Each side wall of a machine's hood has a door that turns on two upright pins, one above and one below. The wall is 1.5 mm steel, too thin to hold them. A piece is wanted for the upper and lower edges of the opening, the same for both edges and both sides of the machine.

- Opening: 556 mm wide.
- Pin: shoulder screw with an M6 thread and an 8 mm shoulder, secured by a locknut behind.
- Pin axis: 13 mm inside the wall's outer face and 18 mm from the opening's rear edge.
- An upright of 40 × 40 mm angle stands beside the front edge, one leg on the wall and one inward, and ends against this piece.
- Load: the 6 kg door. Pulled against its open stop, it puts 1.4 kN sideways on each pin, 4 mm off this piece.
- 240 a year.

The piece must stiffen a thin edge and offer a level face for the pin. Steel angle, 25 × 25 × 3 mm, does both: one leg is welded to the wall, the other stands inward along the opening. S235 welds to the sheet without trouble.

It is 636 mm long, 40 mm more than the opening at each end, so the upright's leg on the wall finds a full seat. Its inward leg rests on this piece for 25 of its 40 mm.

The M6 hole lies 11.5 mm from the angle's corner, which puts the pin 13 mm inside the wall's outer face. There is one at each end, 260 mm from the middle. Only one is used, but the piece then fits top, bottom, left and right.

Three turns of thread in 3 mm set the pin, and the locknut secures it. The door's 59 N bends the leg to some 16 N/mm², taking 25 mm of its length as carrying. At the open stop, 1.4 kN acts 5.5 mm from the middle of the leg's thickness, which would bend a single 25 mm section to about 205 N/mm². It runs mostly along the opening, so the leg carries it on both sides of the pin, at about half that. Even with the door's weight and the direct pull, this stays below the yield of 235 N/mm².

CAD program (build123d, mm):

```python
"""Door sill, drawn on end: z runs along the opening from the middle of its length, x inward from the wall's inner face, y away from the opening."""

from functools import cache
from build123d import *

SKIN = 1.52
ANGLE, JAMB, ANGLE_T = 25, 40, 3  # angle steel inside the hood
DOOR = (550, 950)
DOOR_GAP = 3
PIVOT_EDGE = 15
PIVOT_IN = 13
FRONT = (0, -1, 0)
HANG = (Align.CENTER, Align.CENTER, Align.MAX)


def facing(way, at=(0, 0, 0), x=None):
    """A place whose z points along way."""
    return Plane(origin=at, z_dir=way, x_dir=x).location


def block(xs, ys, zs, mode=Mode.ADD):
    with Locations((sum(xs) / 2, sum(ys) / 2, sum(zs) / 2)):
        Box(abs(xs[1] - xs[0]), abs(ys[1] - ys[0]), abs(zs[1] - zs[0]), mode=mode)


def both(size):
    return -size / 2, size / 2


def drill(points, way, d, depth):
    """Holes in a face that looks along way."""
    with Locations(*[facing(way, p) for p in points]):
        Cylinder(d / 2, depth, align=HANG, mode=Mode.SUBTRACT)


def angle_bar(length, leg=ANGLE, t=ANGLE_T):
    """Its corner runs along z, its legs along x and y."""
    with BuildPart() as bar:
        block((0, leg), (0, t), both(length))
        block((0, t), (0, leg), both(length))
    return bar.part


@cache
def make_door_sill():
    with BuildPart() as sill:
        add(angle_bar(DOOR[0] + 2 * DOOR_GAP + 2 * JAMB))
        drill([(PIVOT_IN - SKIN, 0, z) for z in both(DOOR[0] - 2 * PIVOT_EDGE)], FRONT, 6, ANGLE_T)
    return sill.part


result = make_door_sill()
```
